- Weather cover of a rover. It carries a 2.5 kg laptop and a 0.4 kg antenna; mast and payload loads go to a plate beneath.
- Datum: centre of the belt's top face, x forward.
- Seat: z 2, on a belt of 730 × 400 mm with cut corners. M5 screws at (±128, ±184), (±285, ±161) and (−349, 0).
- The plate's top is at z 39.
- Sixteen 16 mm sensor heads look out at z 23: at x ±65 and ±195 on the sides, y ±68 on the ends, and one per corner.
- Through the deck: mast foot 44 × 126 at the centre; 12 mm ports at (±130, ±143), (0, −143), (130, 39), (130, −18), each with an M3 rivet nut 14 mm before and behind it for its cover; stop button 22 at (275, 100); antenna spacer 14 at (222, −126); USB 16 at (34, 160); outlet 10 × 18 at (47, 10), with an M2.5 screw 12.5 mm to its left and right.
- Coax socket 12.7 at (286, 20), below deck level.
- The belt is a ring 32 mm wide. In front it reaches back to x 300 over a width of 112 mm, and serves as a grip.
- Rain, sun; 60 a year.

Sixty covers a year would never repay an injection mould of this size. I vacuum-form ASA, which stands sun, over one raised tool, then drill it in a jig and trim it on a router.

The wall is taken as 4 mm, but of a 4 mm sheet only the deck keeps about that. The sides, pockets and recess add about a third to the plan's area, and come out thinner. Under each screw the flange needs 2.5 mm, or the M5 × 14 screws reach the end of the belt's thread before they clamp. Measure it there on the first piece, and make up what is missing with a washer. With the deck's top at z 43, its underside lies on the plate. The sides lean 3° to release from the tool, and the deck's edge has an 8 mm radius.

A sensor head needs a flat seat, so each has its own arched hood with a flat face, 1 mm proud of the wall. At every screw the wall steps back in a pocket of 12 mm radius, so the screw clamps the low flange and can be reached from above.

In front an 80 mm wide recess brings the surface down to the flange for the coax socket. Beyond x 310 the flange is cut away there, and the belt lies bare for a hand.

The part in FreeCAD (millimetres):

```python
"""Upper shell. z = 0 is the ground; the brief's datum, the belt's top face, lies at z = 241."""

import math
import FreeCAD as App
import Part
from FreeCAD import Vector

HALF_L, HALF_W, CORNER, PLAN_R, DRAFT = 359, 194, 92, 25, 3
DECK_Z, LID_Z, LID_T, LID_EDGE_R, LID_LIP = 284, 243, 4, 8, 3
POCKET_R, POCKET_IN, POCKET_X, POCKET_CORNER = 12, 10, 128, 36
RECESS_X, RECESS_W, GRIP_X, GRIP_R = 252, 80, 310, 5
SONAR_Z = 264
SONAR_PITCH = 130
SONAR_END_Y = 68
SONAR_CORNER = 88
SONAR_D = 16
HOOD_R, HOOD_L, HOOD_PROUD, HOOD_EDGE_R = 23, 32, 1, 7
LID_HOLE = 7
PANEL_HOLE = 22.5
CLEAR = {2.5: 2.9, 3: 3.4, 4: 4.5, 5: 5.5, 6: 6.6, 8: 9}  # ISO 273 medium
COVER_SCREWS = 28
PORT_D = 12
RIVET_NUT_D = 5
COVER_X, COVER_Y = 130, 143
PAYLOAD_POINTS = [(sx * COVER_X, sy * COVER_Y) for sx in (1, -1) for sy in (-1, 1)]  # M6 nuts in the plate beneath, under covers
COVERS, LONG_COVER_AT = PAYLOAD_POINTS + [(0, -COVER_Y), (COVER_X, 39)], (COVER_X, -18)
PAD_SIZE = (44, 126)
PAD_JOINT = 1
ANTENNA_AT = (222, -126)
BACKING_SPACER_D = 14
COAX_AT, OUTLET_AT, OUTLET_WINDOW, OUTLET_SCREWS, USB_AT = (286, 20), (47, 10), (11, 19, 3.5), 25, (34, 160)
STOP_AT = (275, 100)  # on the deck, where a hand or foot strikes it from above
TAN, COS = math.tan(math.radians(DRAFT)), math.cos(math.radians(DRAFT))


def polar(r, degrees):
    return r * math.cos(math.radians(degrees)), r * math.sin(math.radians(degrees))


def on_corners(along):
    """A spot (x, y, heading of the wall's normal) on each cut corner, measured from the long side."""
    dx, dy = polar(along, 45)
    return [(sx * (HALF_L - CORNER + dx), sy * (HALF_W - dy), math.degrees(math.atan2(sy, sx))) for sx in (1, -1) for sy in (-1, 1)]


def moved(spot, out):
    dx, dy = polar(out, spot[2])
    return spot[0] + dx, spot[1] + dy


POCKETS = [(sx * POCKET_X, sy * HALF_W, sy * 90) for sy in (-1, 1) for sx in (-1, 1)] + on_corners(POCKET_CORNER) + [(-HALF_L, 0, 180)]
LID_SCREWS = [moved(spot, -POCKET_IN) for spot in POCKETS]
SONARS = ([((k - 1.5) * SONAR_PITCH, sy * HALF_W, sy * 90) for sy in (-1, 1) for k in range(4)] + on_corners(SONAR_CORNER)
          + [(sx * HALF_L, sy * SONAR_END_Y, 90 - sx * 90) for sx in (-1, 1) for sy in (-1, 1)])
COVER_HOLES = [(x + s * COVER_SCREWS / 2, y) for x, y in COVERS + [LONG_COVER_AT] for s in (-1, 1)]
PORTS = COVERS + [LONG_COVER_AT]
OUTLET_HOLES = [(OUTLET_AT[0], OUTLET_AT[1] + s * OUTLET_SCREWS / 2) for s in (-1, 1)]


def sonar_plane(spot):
    """The face of a sonar's hood, with z pointing out."""
    x, y = moved(spot, HOOD_PROUD / COS - (SONAR_Z - LID_Z) * TAN)
    nx, ny = polar(1, spot[2])
    return App.Placement(Vector(x, y, SONAR_Z), App.Rotation(Vector(-ny, nx, 0), Vector(0, 0, 1), Vector(nx, ny, TAN), "ZXY"))


# Plans are lists of arcs (x, y, radius, first heading, last heading), counterclockwise round the body, joined by lines.

def octagon():
    """The arcs of the body's plan."""
    l, w, c = HALF_L, HALF_W, CORNER
    points = [(l, c - w), (l, w - c), (l - c, w), (c - l, w), (-l, w - c), (-l, c - w), (c - l, -w), (l - c, -w)]
    arcs = []
    for k, (x, y) in enumerate(points):
        dx, dy = polar(PLAN_R / math.cos(math.radians(22.5)), 45 * k - 22.5)
        arcs.append((x - dx, y - dy, PLAN_R, 45 * k - 45, 45 * k))
    return arcs


def pocket(spot):
    """The arcs of a screw's pocket, with its rounded mouth."""
    x, y = moved(spot, -POCKET_IN)
    n = spot[2]
    turn = math.degrees(math.acos((POCKET_R - POCKET_IN) / (2 * POCKET_R)))
    ax, ay = polar(2 * POCKET_R, n + turn)
    bx, by = polar(2 * POCKET_R, n - turn)
    return [(x - ax, y - ay, POCKET_R, n, n + turn),
            (x, y, POCKET_R, n + 180 + turn, n + 180 - turn),
            (x - bx, y - by, POCKET_R, n - turn, n)]


def recess():
    """The arcs of the front recess."""
    mouth_x, mouth_y = HALF_L - POCKET_R, RECESS_W / 2 + POCKET_R
    back_x, back_y = RECESS_X + POCKET_R, RECESS_W / 2 - POCKET_R
    return [(mouth_x, -mouth_y, POCKET_R, 0, 90),
            (back_x, -back_y, POCKET_R, 270, 180),
            (back_x, back_y, POCKET_R, 180, 90),
            (mouth_x, mouth_y, POCKET_R, -90, 0)]


def lid_plan():
    """The arcs of the body's plan with the pockets and the recess."""
    features = [(math.atan2(arc[1], arc[0]), [arc]) for arc in octagon()]
    features += [(math.atan2(spot[1], spot[0]), pocket(spot)) for spot in POCKETS]
    features.append((0, recess()))
    return [arc for _, arcs in sorted(features, key=lambda f: f[0]) for arc in arcs]


def plan_wire(arcs, inset, z):
    """The outline of a plan at height z, shrunk all round by inset."""
    curves = []
    for x, y, r, first, last in arcs:
        radius = r - inset if last > first else r + inset
        points = []
        for heading in (first, (first + last) / 2, last):
            dx, dy = polar(radius, heading)
            points.append(Vector(x + dx, y + dy, z))
        curves.append(points)
    edges = []
    for before, points in zip(curves[-1:] + curves[:-1], curves):
        if (points[0] - before[2]).Length > 1e-4:
            edges.append(Part.LineSegment(before[2], points[0]).toShape())
        edges.append(Part.Arc(*points).toShape())
    return Part.Wire(edges)


def edges_at(shape, z):
    return [e for e in shape.Edges if abs(e.CenterOfMass.z - z) < 1e-3]


def rounded_box(length, width, r, height, x, y, z):
    """A box centred on (x, y) that stands on z, with its upright edges rounded."""
    box = Part.makeBox(length, width, height, Vector(x - length / 2, y - width / 2, z))
    return box.makeFillet(r, edges_at(box, z + height / 2))


def lid_outline():
    """The rim of the upper shell: the belt lies bare in the front recess, as a grip."""
    rim = Part.Face(plan_wire(octagon(), -LID_LIP, LID_Z)).extrude(Vector(0, 0, LID_T))
    return rim.cut(rounded_box(100, RECESS_W - 2 * LID_LIP, GRIP_R, LID_T + 2, GRIP_X + 50, 0, LID_Z - 1))


def make_hood(t):
    """A sonar's hood, t inside its outer face."""
    r, low = HOOD_R - t, -2 * HOOD_R
    slot = Part.Wire([
        Part.Arc(Vector(r, 0, -t), Vector(0, r, -t), Vector(-r, 0, -t)).toShape(),
        Part.LineSegment(Vector(-r, 0, -t), Vector(-r, low, -t)).toShape(),
        Part.Arc(Vector(-r, low, -t), Vector(0, low - r, -t), Vector(r, low, -t)).toShape(),
        Part.LineSegment(Vector(r, low, -t), Vector(r, 0, -t)).toShape(),
    ])
    hood = Part.Face(slot).extrude(Vector(0, 0, 2 * t - HOOD_L))
    hood = hood.makeFillet(2 * HOOD_EDGE_R - t, edges_at(hood, t - HOOD_L))
    return hood.makeFillet(HOOD_EDGE_R - t, edges_at(hood, -t))


def lid_form(t, below=0):
    """What the upper shell encloses, t inside its outer face."""
    base, top = LID_Z - below, DECK_Z - t
    plan = lid_plan()
    form = Part.makeLoft([plan_wire(plan, t / COS + (z - LID_Z) * TAN, z) for z in (base, top)], True, True)
    form = form.makeFillet(LID_EDGE_R - t, edges_at(form, top))
    hood = make_hood(t)
    form = form.multiFuse([hood.transformed(sonar_plane(spot).toMatrix()) for spot in SONARS])
    form = form.cut(Part.makeBox(1000, 600, 100, Vector(-500, -300, base - 100)))
    return form.removeSplitter()


DECK_HOLES = [(COVER_HOLES, RIVET_NUT_D), (OUTLET_HOLES, CLEAR[2.5]), (PORTS, PORT_D), ([ANTENNA_AT], BACKING_SPACER_D + 0.5), ([USB_AT], 16.5), ([STOP_AT], PANEL_HOLE)]
FLANGE_HOLES = [(LID_SCREWS, LID_HOLE), ([COAX_AT], 13)]
PAD_WINDOW, SONAR_HOLE = (PAD_SIZE[0] + 2 * PAD_JOINT, PAD_SIZE[1] + 2 * PAD_JOINT, 4 + PAD_JOINT), SONAR_D + 0.5


def make_upper_shell():
    outer, inner, outline = lid_form(0), lid_form(LID_T, 1), lid_outline()
    shell = outline.fuse(outer).removeSplitter().cut(inner)
    deck_z, flange_z, depth = DECK_Z - LID_T - 1, LID_Z - 1, LID_T + 2
    tools = [rounded_box(*PAD_WINDOW, depth, 0, 0, deck_z), rounded_box(*OUTLET_WINDOW, depth, *OUTLET_AT, deck_z)]
    for holes, z in ((DECK_HOLES, deck_z), (FLANGE_HOLES, flange_z)):
        for places, d in holes:
            tools += [Part.makeCylinder(d / 2, depth, Vector(x, y, z)) for x, y in places]
    sonar_hole = Part.makeCylinder(SONAR_HOLE / 2, 3 * LID_T, Vector(0, 0, -1.5 * LID_T))
    tools += [sonar_hole.transformed(sonar_plane(spot).toMatrix()) for spot in SONARS]
    return shell.cut(tools).removeSplitter()


result = make_upper_shell()
Part.show(result)
```
